The housing of our rack drawer is a folded top with two sides, open below and behind. Without a rear closure it can lean, and the slides on its sides go out of parallel. Design that closure.

Take the housing's front face and lower edge as datum. The sides are 434 mm apart inside, the top's underside is 130.3 mm up, and the inside bend radius between them is 2 mm. The housing ends 450 mm back, and nothing may stand out behind it. Each side has a 4.3 mm hole 436 mm back and 65.5 mm up, for pinning your piece while it is joined. The shut drawer reaches 428 mm back and the slides 426.

The racking load comes from a 250 N sideways knock on the open drawer. Indoor use, 3,000 a year.

To hold the housing square, this piece has to work as a shear panel joined along the top and both sides. It is 1.5 mm S235 sheet, laser cut and folded, 434 x 130.3 mm, with its rear face flush at 450.

Four flanges of 20 mm point forward into the housing. Three lie against the top and sides for spot welds; the fourth stiffens the free lower edge. They end 430 mm back, 2 mm behind the shut drawer and 4 mm behind the slides.

A 4.3 mm hole in each side flange matches the housing's, so two pins set the position before welding. The corners are notched by 3.5 mm, which separates the bends and clears the housing's inside radius. Powder coating follows welding.

The part in FreeCAD (millimetres):

```python
"""Back wall."""

import FreeCAD as App
import Part
from FreeCAD import Vector

HEIGHT = 132.3
THICK = 2  # the housing's sheet
THIN = 1.5  # this piece's sheet
RELIEF = 0.5  # corner notches reach this far past a bend
M4_HOLE = 4.3  # for the welding pins, as in the housing's sides
SLEEVE_W, SLEEVE_D = 438, 450  # the sleeve is the housing: its outside width and its depth
SPARE_HOLES = (365, 436)
BACK_FLANGE = 20
INSIDE_W = SLEEVE_W - 2 * THICK
SLIDE_Z = 65.5


def folded(t, width, start, end):
    """Section of a bent sheet: a channel of this outside width, open at start, its web at end."""
    w, r = width / 2, 2 * t
    up = Vector(0, 0, 1)
    right, left = Vector(w - r, end - r, 0), Vector(-w + r, end - r, 0)  # bend centres
    edges = [
        Part.makeLine(Vector(w, start, 0), Vector(w, end - r, 0)),
        Part.makeCircle(r, right, up, 0, 90),
        Part.makeLine(Vector(w - r, end, 0), Vector(-w + r, end, 0)),
        Part.makeCircle(r, left, up, 90, 180),
        Part.makeLine(Vector(-w, end - r, 0), Vector(-w, start, 0)),
        Part.makeLine(Vector(-w, start, 0), Vector(-w + t, start, 0)),
        Part.makeLine(Vector(-w + t, start, 0), Vector(-w + t, end - r, 0)),
        Part.makeCircle(r - t, left, up, 90, 180),
        Part.makeLine(Vector(-w + r, end - t, 0), Vector(w - r, end - t, 0)),
        Part.makeCircle(r - t, right, up, 0, 90),
        Part.makeLine(Vector(w - t, end - r, 0), Vector(w - t, start, 0)),
        Part.makeLine(Vector(w - t, start, 0), Vector(w, start, 0)),
    ]
    return Part.Face(Part.Wire(edges))


def bend_clear(t):
    """From the outside corner of a bend to the end of its notch."""
    return 2 * t + RELIEF


x, top, rim, clear = INSIDE_W / 2, HEIGHT - THICK, SLEEVE_D - BACK_FLANGE, bend_clear(THIN)

# side flanges
sides = folded(THIN, INSIDE_W, rim, SLEEVE_D).extrude(Vector(0, 0, top - 2 * clear))
sides.translate(Vector(0, 0, clear))

# top and bottom flanges
top_and_bottom = folded(THIN, top, rim, SLEEVE_D).extrude(Vector(0, 0, 2 * (x - clear)))
top_and_bottom.rotate(Vector(0, 0, 0), Vector(0, 1, 0), 90)
top_and_bottom.translate(Vector(-(x - clear), 0, top / 2))

# pinned to the sleeve's last holes for welding
pin_holes = Part.makeCylinder(
    M4_HOLE / 2, 2 * x, Vector(-x, SPARE_HOLES[-1], SLIDE_Z), Vector(1, 0, 0)
)

result = sides.fuse(top_and_bottom).removeSplitter().cut(pin_holes)
Part.show(result)
```
